Design the moving jaw of a menu-board clip. A fingertip lifts it about 60°, and two springs shut it on the paper. Origin: on the hinge axis, mid-clip; x towards the paper, z up.

It turns in two 2.6 mm eyes at y ±27.5 to ±28.5 and closes on a flat at z −4.3 that ends at x 22. Between the eyes a hood leaves 2.7 mm behind the axis and 3.7 mm in front. The board is at z −6.3. A fixed bend of 1.8 mm radius, centred at x 5.5, z −3.5, can stop it.

The springs are 11.7 mm long with a 3.1 mm bore and go on from the middle. Their hooks, 1.55 mm inside radius, pull at y ±20.2, 3 mm off the axis, at 244° from x towards z, with up to 84 Nmm each.

Stacks 4 mm thick and wider than the clip begin at x 4.7. Rough hands pull 30 N at the stop. Damp wiping; 20,000 a year.

One 2.4 mm wire makes jaw, arms and hinge pins, with 0.2 mm of play in the eyes. Yanked at the stop, it sees about 30 × 62 / 4 + 59 × 5.5 = 790 Nmm (bar span plus crank offset), or 580 MPa, so I choose cold-drawn C45. A wire former bends it complete; it is then tumbled and plated in antique brass.

The stubs point inward and end 12 mm apart, so a spring passes between them. Each has a U-shaped crank for the hook. Its 4.4 mm throw clears the board by 0.7 mm and meets the fixed bend at 60.7°.

The arms are on 62 mm centres, 1.3 mm clear of the eyes, and reach 19.4 mm, which lands the bar on the flat. A knee 1 mm above the axis lets a wide 4 mm stack pass under them; straight arms would touch it. The bar's middle rises 3 mm for a fingertip, leaving two straight ends to grip.

The model, in FreeCAD:

```python
"""Bail."""

from math import cos, degrees, radians, sin, tan

import FreeCAD as App
import Part
from FreeCAD import Vector

SHEET = 1
PLATFORM_H = 2
AXIS_Z = 6.3
BARREL_L = 57
WIRE, WIRE_R, KNEE_R = 2.4, 2.5, 5
BAIL_W, REACH = 62, 19.4
KNEE_X, KNEE_Z = 6.8, 1
LIFT_L, LIFT_H, LIFT_LEAN, LIFT_R = 34, 3.2, 15, 12
STUB_GAP, TIP_CHAMFER = 12, 0.2  # a spring passes between the stubs
CRANK_THROW, CRANK_BEND = 4.4, 80  # a U in each stub, just inside its eye, takes the spring's hook and stops the bail
CRANK_ANGLE = 244  # from +x toward +z, when shut


def half_tan(angle):
    return tan(radians(angle / 2))


def toward(angle, length=1):
    return Vector(length * cos(radians(angle)), length * sin(radians(angle)), 0)


DROP = PLATFORM_H + WIRE / 2 - AXIS_Z  # from the hinge's axis to the bar, which lies on the platform


def bail_corners():
    """The corners of the wire's centre line from tip to tip, about the hinge's axis, and their bend radii."""
    peak = toward(CRANK_ANGLE, CRANK_THROW + WIRE_R / cos(radians(CRANK_BEND)) - WIRE_R)
    run = peak.Length / tan(radians(CRANK_BEND))
    crank_y = BARREL_L / 2 - SHEET - WIRE_R * half_tan(CRANK_BEND) - run
    half = [(0, STUB_GAP / 2, 0), (0, crank_y - run, 0), (peak.x, crank_y, peak.y), (0, crank_y + run, 0), (0, BAIL_W / 2, 0),
            (KNEE_X, BAIL_W / 2, KNEE_Z), (REACH, BAIL_W / 2, DROP), (REACH, LIFT_L / 2, DROP)]
    lift = (REACH + LIFT_H * tan(radians(LIFT_LEAN)), 0, DROP + LIFT_H)
    corners = half + [lift] + [(x, -y, z) for x, y, z in reversed(half)]
    radii = [WIRE_R] * 4 + [KNEE_R, WIRE_R, LIFT_R]
    return [Vector(*c) for c in corners], radii + [LIFT_R] + radii[::-1]


def bent_wire(corners, radii):
    """The centre line through the corners, with an arc at each bend."""
    edges = []
    start = corners[0]
    for before, corner, after, radius in zip(corners, corners[1:], corners[2:], radii):
        back = (before - corner).normalize()
        ahead = (after - corner).normalize()
        turn = 180 - degrees(back.getAngle(ahead))
        setback = radius * half_tan(turn)
        arc_start = corner + back * setback
        arc_end = corner + ahead * setback
        arc_mid = corner + (back + ahead).normalize() * (radius / cos(radians(turn / 2)) - radius)
        edges.append(Part.LineSegment(start, arc_start).toShape())
        edges.append(Part.Arc(arc_start, arc_mid, arc_end).toShape())
        start = arc_end
    edges.append(Part.LineSegment(start, corners[-1]).toShape())
    return Part.Wire(edges)


corners, radii = bail_corners()
path = bent_wire(corners, radii)
profile = Part.Wire([Part.Circle(corners[0], Vector(0, 1, 0), WIRE / 2).toShape()])
bail = path.makePipeShell([profile], True, False)
tip_edges = [edge for face in bail.Faces if isinstance(face.Surface, Part.Plane) for edge in face.Edges]
bail = bail.makeChamfer(TIP_CHAMFER, tip_edges)

result = bail
Part.show(result)
```
